We need the arm that carries a tool block on one side of a welding clamp, 1,500 a year. Take the shaft's centre as datum, with the arm pointing forward.

The shaft end is a 16 mm square with its corners turned off at 20 mm diameter, so each flat is 12 mm wide. The flats run from 22 to 36 mm off the clamp's middle. A bevel ends the square at 37.5 mm, and the arm should not stand past that. The head's side lies at 20 mm.

The tool block bolts up against the arm's underside, level with the shaft's centre. It has 6 mm dowels at 68 and 88 mm and M6 screws at 58 and 78 mm. At worst the panel pushes up with 2,440 N at 78 mm, which is 190 Nm on the square. The arm swings 120° and must not rattle. Fitters change arms on the line with hex keys, among weld spatter.

The grip on the square settles the material. If only two 12 mm flats, 14 mm long, carry 190 Nm, the pressure at their edges reaches about 570 MPa. Mild steel would bruise and start to rattle, so I use tempered 42CrMo4 plate. It is laser-cut, then milled where it fits.

The square sits in a notch that is open to the rear. Two M6 threads, 29 mm apart, take a cap across it. The heel stops 0.1 mm short of the square's rear flat, so the cap pulls tight on the shaft before it meets the arm.

The heel is 44 mm high to leave metal above and below the notch. The beam is 15 x 22 mm. Where the 13.5 mm throat radius runs out, 44 mm from the load, bending is about 90 MPa. Dowel holes are 6 mm and screw holes 7 mm, all right through, and the tip ends at 94 mm. Both screw holes have only a 0.3 mm edge break on top, which leaves the 10 mm head of an M6 cap screw a rim 1.2 mm wide. A sink of 9 mm would leave it only 0.5 mm, so it would dig in and work loose.

The part in OpenSCAD (millimetres):

```openscad
// Arm. X points forward and Y up from the shaft's centre; z = 0 is the middle of the arm's thickness, 29.5 mm off the clamp's middle.

$fn = 96;
eps = 0.01;

LEAD_IN = 0.3;
DRILL_POINT = 140;
TAP_DRILL = 5;
DOWEL_D = 6;
SQUARE = 16;
ARM_T = 15;
ARM_DEPTH = 22;
ARM_TIP = 94;
HEEL_FRONT = 17.5;
HEEL_SLOPE = 15;
HEEL_R = 8;
THROAT_R = 13.5;
NOTCH_R = 1.5;
CAP_GAP = 0.1;  // lets the cap grip the square
HEEL_REAR = CAP_GAP - SQUARE / 2;
ARM_DOWELS = [68, 88];
ARM_BOLTS = [58, 78];
ARM_BOLT_D = 7;
CAP_SCREW_PITCH = 29;
CAP_THREAD = [6, 13, 16];  // diameter, thread depth, drill depth
THROAT = HEEL_FRONT + ARM_DEPTH * tan(HEEL_SLOPE);

function arc(centre, r, from, to, steps = 24) =
    [for (i = [0:steps]) let (a = from + (to - from) * i / steps) centre + r * [cos(a), sin(a)]];

function point_length(d, angle = DRILL_POINT) = d / 2 / tan(angle / 2);

function mouth(d) = [[0, eps], [d / 2 + LEAD_IN + eps, eps], [d / 2, -LEAD_IN]];

// A tapped hole along -Z, over its drilled hole.
module tapped_hole(d, depth, drill_depth) {
    rotate_extrude()
        polygon(concat(mouth(d), [
            [d / 2, -depth],
            [TAP_DRILL / 2, -depth],
            [TAP_DRILL / 2, -drill_depth],
            [0, -drill_depth - point_length(TAP_DRILL)]
        ]));
}

// A bore right through along -Z, with a lead-in at both ends.
module eye(d, depth) {
    rotate_extrude()
        polygon(concat(mouth(d), [
            [d / 2, LEAD_IN - depth],
            [d / 2 + LEAD_IN + eps, -depth - eps],
            [0, -depth - eps]
        ]));
}

// The tool face is the underside, level with the shaft's centre.
module arm_outline() {
    setback = tan((90 - HEEL_SLOPE) / 2);  // from corner to tangent point, per unit of radius
    polygon(concat(
        [[HEEL_REAR, -ARM_DEPTH]],
        arc([HEEL_FRONT - HEEL_R * setback, HEEL_R - ARM_DEPTH], HEEL_R, -90, -HEEL_SLOPE),
        arc([THROAT + THROAT_R * setback, -THROAT_R], THROAT_R, 180 - HEEL_SLOPE, 90),
        [[ARM_TIP, 0], [ARM_TIP, ARM_DEPTH], [HEEL_REAR, ARM_DEPTH]]
    ));
}

// The seat for the square, with a lead-in at its open side.
module notch_outline() {
    half = SQUARE / 2;
    offset(r = NOTCH_R) offset(delta = -NOTCH_R)
        translate([-SQUARE, -half]) square([SQUARE + half, SQUARE]);
    polygon([
        [HEEL_REAR - eps, -half - LEAD_IN - eps],
        [HEEL_REAR + LEAD_IN + half, 0],
        [HEEL_REAR - eps, half + LEAD_IN + eps]
    ]);
}

module arm() {
    difference() {
        linear_extrude(height = ARM_T, center = true)
            difference() {
                arm_outline();
                notch_outline();
            }
        for (x = ARM_DOWELS)
            translate([x, ARM_DEPTH, 0]) rotate([-90, 0, 0]) eye(DOWEL_D, ARM_DEPTH);
        for (x = ARM_BOLTS)
            translate([x, ARM_DEPTH, 0]) rotate([-90, 0, 0]) eye(ARM_BOLT_D, ARM_DEPTH);
        for (way = [1, -1])
            translate([HEEL_REAR, way * CAP_SCREW_PITCH / 2, 0]) rotate([0, -90, 0])
                tapped_hole(CAP_THREAD[0], CAP_THREAD[1], CAP_THREAD[2]);
    }
}

arm();
```
